In a robot's wrist, a belt pulley on one end of this shaft drives a bevel gear on the other, through a fixed sleeve.

Positions along the axis, from the wrist's centre:
- Bevel gear: bore 10 mm, 10.5 to 25 mm.
- Ball bearings 10 × 19 × 5 mm: 25 to 30 and 75 to 80 mm.
- Lip seal for a 12 mm shaft: 31 to 34 mm. Grease on the gear's side, dry belts on the other.
- Pulley: bore 10 mm, 80 to 95 mm, belt pull about 150 N at 94.5 mm.
- Sleeve bore 14.5 mm between the bearings.
- Gear and pulley take 3 mm keys, 10 mm long, and must be clamped endways.
- The shaft goes in from the gear's side, after the seal.
- 1.9 N m peak, 4,800 rpm. 300 a year.

Stress doesn't decide much here. The belt pulls 17 mm outside the middle of its bearing, so the 10 mm end bends with 150 × 17 / 98 = 26 MPa. The seal's lip decides the material: C45 can be hardened and ground where the lip runs.

The shaft is turned, 12 mm thick from 30 to 75 mm and 10 mm at both ends. The thick part spaces the two bearings. The pulley's end enters the seal first, so the 12 mm part begins with a 1.5 mm taper. Alone, this could cut the lip: it starts at 11.4 mm with a sharp edge, and a seal for 12 mm, whose free lip is about 1 mm narrower than the shaft, wants a lead-in from about 10 mm. A deeper taper would take away the shoulder that the bearing needs. So the shaft goes in with a smooth, greased cap over the pulley's end, 11.5 mm outside, with a nose that tapers to less than 10 mm. The thin end is 19.5 mm long and the cap's bore 20 mm deep, so the cap meets the shoulder and covers its edge, and the lip slides from the cap onto the taper. The pulley's bearing goes on after the cap is off.

The ends stop 0.5 mm short of the outer ends of the gear's and the pulley's bores. A washer and an M4 screw at each end therefore press on gear or pulley, and clamp them with the bearings' inner rings against the thick part. Both keyseats face the same way, so they are milled in one set-up.

The part in FreeCAD (millimetres):

```python
"""Bevel shaft."""

import math
import FreeCAD as App
import Part
from FreeCAD import Vector

WORLD = App.Placement()
FLIP = App.Placement(Vector(0, 0, 0), App.Rotation(Vector(1, 0, 0), 180))

LEAD_IN = 0.5
PITCH = {3: 0.5, 4: 0.7, 5: 0.8, 6: 1.0, 8: 1.25, 10: 1.5, 12: 1.75}
WRIST_WEB = -29
SLEEVE_L = 51
SHAFT_BEARING = (10, 19, 5)
WRIST_SEAL = (12, 16, 3)
SEAL_LEAD = 1.5  # a fitting cap over the pulley's end covers the sharp edge where this taper starts
BEVEL_BACK = 25
BEVEL_TOE = 10.5
BEVEL_BORE = 10
SMALL_KEY = (3, 1.2, 10)
# z runs from the wrist's centre toward the belts
SHAFT_END, SHAFT_D, SHAFT_PLAY, WASHER_T = 95, WRIST_SEAL[0], 0.5, 1
# frame, d, length, head, face: heads bear at z = head of the frame, the thread starts at z = face
J6_PULLEY_SCREW = (WORLD, 4, 8, SHAFT_END + WASHER_T, SHAFT_END - SHAFT_PLAY)
BEVEL_SCREW = (FLIP, 4, 8, WASHER_T - BEVEL_TOE, -BEVEL_TOE - SHAFT_PLAY)


def broken(points):
    """A corner (x, y, -c) becomes the two ends of a chamfer."""
    out = []
    for k, p in enumerate(points):
        if len(p) > 2 and p[2] < 0:
            for q in (points[k - 1], points[(k + 1) % len(points)]):
                share = -p[2] / math.dist(p[:2], q[:2])
                out.append((p[0] + (q[0] - p[0]) * share, p[1] + (q[1] - p[1]) * share))
        else:
            out.append(p)
    return out


def turned(profile):
    """A solid of revolution from (radius, height) points."""
    points = [Vector(r, 0, z) for r, z in broken(profile)]
    face = Part.Face(Part.makePolygon(points + points[:1]))
    return face.revolve(Vector(0, 0, 0), Vector(0, 0, 1), 360)


def tapped(bolts):
    frame, d, length, head, face = bolts
    # The floor of the tapped holes.
    tip = head - length - math.ceil(2.5 * PITCH[d] + 0.5)
    hole = Part.makeCylinder(d / 2, face - tip, Vector(0, 0, tip))
    return hole.transformed(frame.toMatrix())


C = -LEAD_IN
SLEEVE_END = WRIST_WEB - SLEEVE_L
SHAFT_FROM, SHAFT_TO = BEVEL_TOE + SHAFT_PLAY, SHAFT_END - SHAFT_PLAY
SHAFT_COLLAR = (BEVEL_BACK + SHAFT_BEARING[2], -SLEEVE_END - SHAFT_BEARING[2])
SHAFT_PROFILE = [
    (0, SHAFT_FROM),
    (BEVEL_BORE / 2, SHAFT_FROM, C),
    (BEVEL_BORE / 2, SHAFT_COLLAR[0]),
    (SHAFT_D / 2, SHAFT_COLLAR[0]),
    (SHAFT_D / 2, SHAFT_COLLAR[1] - SEAL_LEAD),
    (SHAFT_D / 2 - 0.3, SHAFT_COLLAR[1]),
    (BEVEL_BORE / 2, SHAFT_COLLAR[1]),
    (BEVEL_BORE / 2, SHAFT_TO, C),
    (0, SHAFT_TO),
]
SHAFT_KEYS = (BEVEL_TOE + 7.5, SHAFT_END - 7.5)


def key_solid(key, r, z):
    """A DIN 6885 A key on a shaft of radius r, toward +x."""
    w, proud, length = key
    x = r + proud - w
    low, high = z - (length - w) / 2, z + (length - w) / 2
    a, b = Vector(x, w / 2, low), Vector(x, w / 2, high)
    c, d = Vector(x, -w / 2, high), Vector(x, -w / 2, low)
    wire = Part.Wire([
        Part.LineSegment(a, b).toShape(),
        Part.Arc(b, Vector(x, 0, z + length / 2), c).toShape(),
        Part.LineSegment(c, d).toShape(),
        Part.Arc(d, Vector(x, 0, z - length / 2), a).toShape(),
    ])
    return Part.Face(wire).extrude(Vector(w, 0, 0))


shaft = turned(SHAFT_PROFILE)
for z in SHAFT_KEYS:
    shaft = shaft.cut(key_solid(SMALL_KEY, BEVEL_BORE / 2, z))
for bolts in (J6_PULLEY_SCREW, BEVEL_SCREW):
    shaft = shaft.cut(tapped(bolts))

result = shaft
Part.show(result)
```
